- Job: keeps the inner ring of a steered wheel's main bearing on its hub. Two sit opposite each other under each hub, the second turned by half a turn.
- Datum: steering axis; x along the rolling direction, y along the axle.
- Bearing: inner ring 76.2 mm bore, about 80.3 mm outside. The fixed outer ring begins at 85 mm diameter, and must not be touched.
- The wheel turns between y = -19.05 and 19.05.
- Two M5 screws at (±18, 28.5) pass through into a wheel fork below. On one side only, two 2.5 mm pins at (±23, 26.8) locate that fork on the hub; they must not bear on this part.
- A 10 mm shaft turns at (0, 29), on one side only.
- Load: at worst the robot's whole 343 N on one wheel, and a side push of 378 N at the floor, 91 mm below.
- Needed: 16 a year.

The part is a flat segment squeezed between hub and fork, so I cut it by laser from 4 mm 6061 and only deburr it. Its outside is 80.5 mm across: that covers the inner ring's full width of 2 mm all along the arc and stays 2.2 mm short of the outer ring. The straight edge lies at y = 20, 0.95 mm from the wheel.

A notch 14 mm wide leaves 2 mm round the turning shaft. It ends at y = 36, so 4.25 mm of metal still joins the two halves. The shaft is on one side only, but the notch does no harm on the other, and one pattern serves both.

Screw and pin are only 5.3 mm apart. Separate holes of 5.5 and 4 mm would leave a web of 0.5 mm, so each pair shares one tapered slot. The pin has 0.75 mm of air round it, and locates only the fork. The two clamps carry the wheel's 343 N into the bearing, and at worst a tilt of 378 x 0.091 = 34 N m, about 440 N at the ring's edge.

CAD program (CadQuery, mm):

```python
"""Bearing clamp."""

import math
import cadquery as cq

CLEAR = {3: 3.4, 4: 4.5, 5: 5.5, 6: 6.6}


def polar(r, angle, about=(0, 0)):
    return about[0] + r * math.cos(math.radians(angle)), about[1] + r * math.sin(math.radians(angle))


def heading(a, b):
    return math.degrees(math.atan2(b[1] - a[1], b[0] - a[0]))


GEAR_M = 1.25
LOWER_N = 28
SPUR_N = 18
SPUR_SHIFT = 0.2
PINION_Y = GEAR_M * ((LOWER_N + SPUR_N) / 2 + SPUR_SHIFT)
SHOULDER_D = 80.5
CHANNEL_W = 40
CLAMP_T, CLAMP_NOTCH, CLAMP_PIN_R = 4, 14, 2
FORK_SCREW_X = 18
FORK_SCREW_Y = 28.5
FORK_PINS = [(i * 23, 26.8) for i in (1, -1)]
FORK_SCREWS = [(i * FORK_SCREW_X, j * FORK_SCREW_Y) for j in (1, -1) for i in (1, -1)]


def around(a, ra, b, rb):
    """The closed outline of a taut band round two circles, centres a and b, radii ra and rb."""
    along = heading(a, b)
    spread = math.degrees(math.acos((ra - rb) / math.dist(a, b)))
    return (
        cq.Workplane("XY")
        .moveTo(*polar(ra, along - spread, a))
        .lineTo(*polar(rb, along - spread, b))
        .threePointArc(polar(rb, along, b), polar(rb, along + spread, b))
        .lineTo(*polar(ra, along + spread, a))
        .threePointArc(polar(ra, along + 180, a), polar(ra, along - spread, a))
        .close()
    )


half_chord = math.sqrt((SHOULDER_D / 2) ** 2 - (CHANNEL_W / 2) ** 2)

clamp = (
    cq.Workplane("XY")
    .moveTo(half_chord, CHANNEL_W / 2)
    .threePointArc((0, SHOULDER_D / 2), (-half_chord, CHANNEL_W / 2))
    .close()
    .extrude(CLAMP_T)
)
notch = (
    cq.Workplane("XY")
    .center(0, PINION_Y / 2)
    .slot2D(PINION_Y + CLAMP_NOTCH, CLAMP_NOTCH, 90)
    .extrude(CLAMP_T)
)
clamp = clamp.cut(notch).edges("|Z").edges("<Y").fillet(1.5)

for screw, pin in zip(FORK_SCREWS, FORK_PINS):
    clamp = clamp.cut(around(screw, CLEAR[5] / 2, pin, CLAMP_PIN_R).extrude(CLAMP_T))

result = clamp
```
